Dust enters a robot cleaner's bin from below through a short upright channel, and a one-way closure on top of it must open with the air stream and fall shut when the fan stops, so that nothing drops out when the bin is carried. The channel's top is level, 49 x 14.3 mm outside, with an opening of 45.4 x 9.4; the land is 3 mm wide along the front and 1.8 on the other sides. Crumbs of 5 mm pass through, the fan can pull some hundreds of pascals, and the air carries dust and hair. 50,000 a year.

A plain sheet of rubber, 0.3 thick, is hinge and lid in one. It is glued only along the 3 mm front land and bends at the opening's edge, so there is no pin for hair to wind round.

It measures 50 x 15 with corners of 2. That covers the opening and nearly all of the lands, and runs about 1 mm past the rear one, so a small error in gluing doesn't open a gap.

The free part weighs about 50 × 12 × 0.3 mm³ × 1.2 g/cm³ = 0.2 g. Some 6 Pa under it balances that weight, and bending it wide open takes some tens of pascals, so the fan lifts it easily; its weight and its own spring close it. A flat outline like this is cut from sheet on a steel-rule die and needs no mould.

The model, in build123d:

```python
"""Inlet flap."""

from build123d import *

DRAFT = 1
PORT_W = 48
PORT_L = 12
FLAP_SIZE = (PORT_W + 2, PORT_L + 3)
FLAP_T = 0.3


def rect(w, h, at=(0, 0), r=0):
    with BuildSketch() as sketch:
        with Locations(at):
            RectangleRounded(w, h, r) if r else Rectangle(w, h)
    return sketch.face()


def pad(face, z0, z1, draft=DRAFT):
    """The outline at z0, drawn up or down to z1 and narrowing on the way."""
    face = face if face.normal_at().Z > 0 else -face
    way = Vector(0, 0, abs(z1 - z0))
    solid = Solid.extrude_taper(face, way, draft) if draft else Solid.extrude(face, way)
    return Pos(0, 0, z0) * (solid if (z1 - z0) * solid.center().Z > 0 else solid.mirror(Plane.XY))


with BuildPart() as flap:
    add(pad(rect(*FLAP_SIZE, r=2), 0, FLAP_T, 0))

result = flap.part
```
